Where a 5,000 rpm wafer spindle comes up through a wet bowl, a fixed cap must keep developer (2.38% TMAH) and water out of the bearings below; 30 are needed a year. From the spin axis and the housing's top face, the housing offers a 68 mm pilot 5 mm high and four evenly spaced M4 threads on a 60 mm circle, a wave spring of 35 to 41.5 mm diameter pushes up at that face with 100 N, and the bowl's collar, 76.2 mm outside, stands round the housing from the bowl's floor at -18 mm up to -6 mm. The shaft passes at 19.8 mm diameter with a slinger on it, 34 mm across and hollow below, whose lower edge is at +9 mm; a guard 90 mm across with a 44.8 mm spigot 6 mm long sits on top at +18 mm, and four M4 screws on a 76 mm circle, midway between the housing's threads, come down through it to +10.5 mm.

Liquid can reach the bearings by two ways, over the bowl's collar and down the shaft, and the cap blocks each without a rubbing seal. It is turned from 316, which stands developer, and passivated.

Outside, a skirt of 82 mm bore hangs 14 mm below the seat. It overlaps the collar by 8 mm with 2.9 mm of space round it, so water would have to climb the gap to get in.

Inside, a trough 6 mm deep surrounds the shaft's 21 mm hole. The slinger's edge dips 1 mm into it and throws off what runs down the shaft. A 4 mm hole, its lower side just under the trough's floor, drains this into the bowl.

The 68 mm register centres the cap on the housing. Its flat underside holds the wave spring, 25 N for each of the four screws. Their heads are sunk 10 mm deep, so the guard sits flat over them in its 45 mm recess.

CAD program (CadQuery, mm):

```python
"""Spindle cap. Seats on the housing at z = 0. Its skirt overhangs the bowl's collar, and its trough drains into the bowl."""

import cadquery as cq

CLEAR = {3: 3.4, 4: 4.5, 5: 5.5, 6: 6.6}  # clearance holes
G18 = 9.728  # pipe thread G1/8
PITCH = {3: 0.5, 4: 0.7, 5: 0.8, 6: 1, 8: 1, 12: 1, 20: 1, G18: 0.907}  # metric threads are fine from M8
COUNTERBORE = 8
BLIND_M4 = 9.5
AIR_RING_SCREWS = 76
HOUSING_PILOT = (68, 5)
SPIN_BEARING = (20, 42, 12)
CAP_D, CAP_H, CAP_SKIRT, CAP_BOLTS, CAP_GRIP, CAP_BORE = 90, 18, (82, 14), 60, 8, 45
TROUGH, TROUGH_Z, TROUGH_DRAIN = (26, 43), (4, 10), 4


def turned(*profile):
    """Revolves (diameter, z) about z."""
    points = [(d / 2, z) for d, z in profile]
    return cq.Workplane("XZ").polyline(points).close().revolve(360, (0, 0, 0), (0, 1, 0))


def drilled(d, depth):
    """A blind hole that ends in the drill's point, entering at the origin against the z axis."""
    return turned((0, 0), (0, -depth - 0.3 * d), (d, -depth), (d, 0))


(skirt, drop), (lip, wall), (floor, brim) = CAP_SKIRT, TROUGH, TROUGH_Z
pilot, step, throat = HOUSING_PILOT[0], 1 - HOUSING_PILOT[1], SPIN_BEARING[0] + 1

cap = turned((throat, 0), (pilot, 0), (pilot, step + 0.5), (pilot + 1, step), (skirt, step), (skirt, -drop), (CAP_D - 1, -drop), (CAP_D, 0.5 - drop), (CAP_D, CAP_H - 0.5),
             (CAP_D - 1, CAP_H), (CAP_BORE + 1, CAP_H), (CAP_BORE, CAP_H - 0.5), (CAP_BORE, brim), (throat, brim))
cap = cap.cut(turned((lip, floor), (wall, floor), (wall, brim), (lip, brim)))

cap = (
    cap.faces(">Z").workplane(origin=(0, 0, CAP_H))
    .polarArray(CAP_BOLTS / 2, 45, 360, 4)
    .cboreHole(CLEAR[4], COUNTERBORE, CAP_H - CAP_GRIP)
)

# Blind threads, drilled three pitches deeper
cap = (
    cap.faces(">Z").workplane(origin=(0, 0, CAP_H))
    .polarArray(AIR_RING_SCREWS / 2, 0, 360, 4)
    .circle(4 / 2)
    .cutBlind(-BLIND_M4)
)
pilot_hole = drilled(4 - PITCH[4], BLIND_M4 + 3 * PITCH[4]).translate((AIR_RING_SCREWS / 2, 0, CAP_H))
for k in range(4):
    cap = cap.cut(pilot_hole.rotate((0, 0, 0), (0, 0, 1), 90 * k))

trough_outlet = (
    drilled(TROUGH_DRAIN, (CAP_D - wall) / 2 + 1)
    .rotate((0, 0, 0), (1, 0, 0), -90)
    .translate((0, CAP_D / 2, floor + 1.5))
    .rotate((0, 0, 0), (0, 0, 1), 20)  # between the screws
)
cap = cap.cut(trough_outlet)

result = cap
```
